A lift's upright plate must be held square to its foot plate. One bracket stands at each side of it; forty are needed a year. Heights are from the deck, depths from the upright's front face, positive to the rear.

- The upright is 76 mm wide and 10 mm thick, from depth 0 to 10.
- The foot plate's top is at height 8. It is 100 mm wide and runs from depth -34 to 86.
- A 70 mm wide gearmotor stands behind the upright, between the brackets, up to height 89.
- An M4 set screw in a pulley must be fitted and tightened from the side, at depth -7 and height 39.
- The load hangs in front and tips the upright forward with 100 N m, shared by both brackets.
- It must come apart for repair.

Each bracket takes 50 N m. I mill it from 10 mm 6061 and anodise it. A bolted block keeps its right angle, which a weld would pull.

It stands beside the upright, so the gap between the pair is 76 mm and the 70 mm gearmotor has 3 mm each side. The foot runs from depth -23 to 38. Two M5 threads enter it from below at -12 and 27. Tipping about the front edge loads the rear screw with about 950 N. The 10 mm thickness leaves 2.5 mm of wall beside these threads.

Four 4.5 mm holes at heights 75 to 180, 35 mm apart, take M4 screws into the middle of the upright's edge. The outer two carry about 430 N each.

The rear edge is upright to height 105, then slopes to the upright's back at 205. A 5.5 mm hole at depth -7 and height 39 lets the M4 set screw and its key through.

The model, in build123d:

```python
"""Lift gusset."""

from functools import cache
from build123d import *

DOWN = (0, 0, -1)
RIGHT = (1, 0, 0)
CUT = Mode.SUBTRACT


def grid(us, vs):
    return [(u, v) for u in us for v in vs]


def at_x(x, spots):
    return [(x, y, z) for y, z in spots]


def at_z(z, spots):
    return [(x, y, z) for x, y in spots]


PITCH = {3: 0.5, 4: 0.7, 5: 0.8, 6: 1, 8: 1.25, 16: 2}
CLEARANCE = {3: 3.4, 4: 4.5, 5: 5.5, 6: 6.6, 8: 9}
BELT_Z = 21
PULLEY_W = 20
PULLEY_HUB_L = 8
PULLEY_Z = BELT_Z - PULLEY_W / 2
UPRIGHT_T = 10
LIFT_DRIVE = 39
LIFT_BASE_T = 8
GUSSET_YS, GUSSET_H, GUSSET_KNEE, GUSSET_T, GUSSET_SCREWS, GUSSET_FEET = (-23, 38), 205, 105, 10, (75, 110, 145, 180), (-12, 27)


def aim(points, way):
    """Places at the points, with z along the way."""
    return [Plane(point, z_dir=way).location for point in points]


def bore(d, points, way, depth):
    """Holes into the face that looks along the way."""
    with Locations(*aim(points, way)):
        Cylinder(d / 2, depth, align=(Align.CENTER, Align.CENTER, Align.MAX), mode=CUT)


def tapped(m, points, way, depth, blind=False):
    bore(m, points, way, depth)
    if blind:
        bore(round(m - PITCH[m] + 0.01, 1), points, way, depth + 3 * PITCH[m])


def cleared(m, points, way, depth):
    bore(CLEARANCE[m], points, way, depth)


@cache
def make_lift_gusset():
    front, back = GUSSET_YS
    with BuildPart() as gusset:
        with BuildSketch(Plane.YZ):
            Polygon((front, LIFT_BASE_T), (back, LIFT_BASE_T), (back, GUSSET_KNEE), (UPRIGHT_T, GUSSET_H), (front, GUSSET_H), align=None)
        extrude(amount=GUSSET_T / 2, both=True)
        cleared(4, at_x(GUSSET_T / 2, grid([UPRIGHT_T / 2], GUSSET_SCREWS)), RIGHT, GUSSET_T)
        cleared(5, [(GUSSET_T / 2, PULLEY_HUB_L / 2 - PULLEY_Z, LIFT_DRIVE)], RIGHT, GUSSET_T)  # reaches the pulley's set screw
        tapped(5, at_z(LIFT_BASE_T, grid([0], GUSSET_FEET)), DOWN, 10, blind=True)
    return gusset.part


result = make_lift_gusset()
```
